- Carries both bearing seats of a rocker and stops the rocker's swing at ±3°.
- Datum: the point on the robot's floor plate under the pivot's middle. The pivot axis runs along x, 62.06 above the plate.
- It stands on that plate, over a window of 88 (x) × 96 (y), and against a web face at x = −84.
- Bearing seats: feet 96 wide in y, from x = ±21.6 to ±45.6, their undersides 48.2 below the axis. Two M10 screws in each, 76 apart, at x = ±33.6. Both seats must line up without adjustment.
- Rocker toes, 19 wide, land at y = ±50 to ±65, on a plane 46.2 below the axis.
- Load: up to 9 kN up through the pivot. The chassis hangs from the rocker's pin, so the seats pull upward on their screws and on the pad's welds.
- 400 a year.

Two heights are asked for: 13.9 mm under the bearing seats and 15.9 mm under the toes. A sawn piece of 15.875 mm S355 flat bar gives the upper one as it comes. A channel 2 mm deep gives the lower one.

The channel is milled after the pad is welded in, so welding cannot throw the two bearing seats out of line. It is 96.2 wide, which leaves 0.1 on each side of the feet. The pad is 133.35 wide, so an 18.6 mm land remains on each side, and the toes come down there.

Toward the web the channel ends at x = −58 with R10 corners, clear of the seat that ends at −45.6. At the other end it runs out, so the cutter leaves freely. The four M10 threads go right through, 13.9 deep, and the tap runs out into the window.

CAD program (build123d, mm):

```python
"""Pivot pad."""

from build123d import *

PAD_W = 133.35
PAD_T = 15.875
PAD_CHANNEL = 2
SEAT_PLAY = 0.2
ARM_PAD = (84, 136)
CHANNEL_END, CHANNEL_R = 58, 10  # toward the web the channel ends so far from the arm's middle
BUSH = (28, 21.5, 35, 1.5)
BOSS_L = 40
SEAT_T = 24
SEAT_FOOT = 96
SEAT_SCREWS = 76
SEAT_IN = BOSS_L / 2 + BUSH[3] + 0.1  # from the arm's middle to a seat's face


def corners_of(along_x, along_y, about=(0, 0)):
    return [(about[0] + i * along_x / 2, about[1] + j * along_y / 2) for j in (-1, 1) for i in (-1, 1)]


UP = (Align.CENTER, Align.CENTER, Align.MIN)


def outline(points, radius=0.0):
    """A sketch through corner points (x, y) or (x, y, radius)."""
    with BuildSketch() as sketch:
        with BuildLine():
            Polyline([p[:2] for p in points], close=True)
        make_face()
        for p in points:
            if r := p[2] if len(p) > 2 else radius:
                fillet(sketch.vertices().sort_by_distance((*p[:2], 0))[0], r)
    face = sketch.face()
    return face if face.normal_at().Z > 0 else -face


SEAT_HOLES = corners_of(2 * SEAT_IN + SEAT_T, SEAT_SCREWS)


def pad_channel(reach, length):
    """It runs out at the pad's free end."""
    half, free = (SEAT_FOOT + SEAT_PLAY) / 2, length - reach + 2 * CHANNEL_R
    return outline([(-CHANNEL_END, -half), (free, -half), (free, half), (-CHANNEL_END, half)], CHANNEL_R)


def pad(reach, length):
    """The pivot's axis runs along x over the origin. The channel, milled in the welded chassis, locates both seats, and the toes land beside it."""
    with BuildPart() as part:
        with Locations((length / 2 - reach, 0, 0)):
            Box(length, PAD_W, PAD_T, align=UP)
        extrude(Pos(0, 0, PAD_T) * pad_channel(reach, length), -PAD_CHANNEL, mode=Mode.SUBTRACT)
        with Locations(*SEAT_HOLES):
            Hole(10 / 2)
    return part.part


result = pad(*ARM_PAD)
```
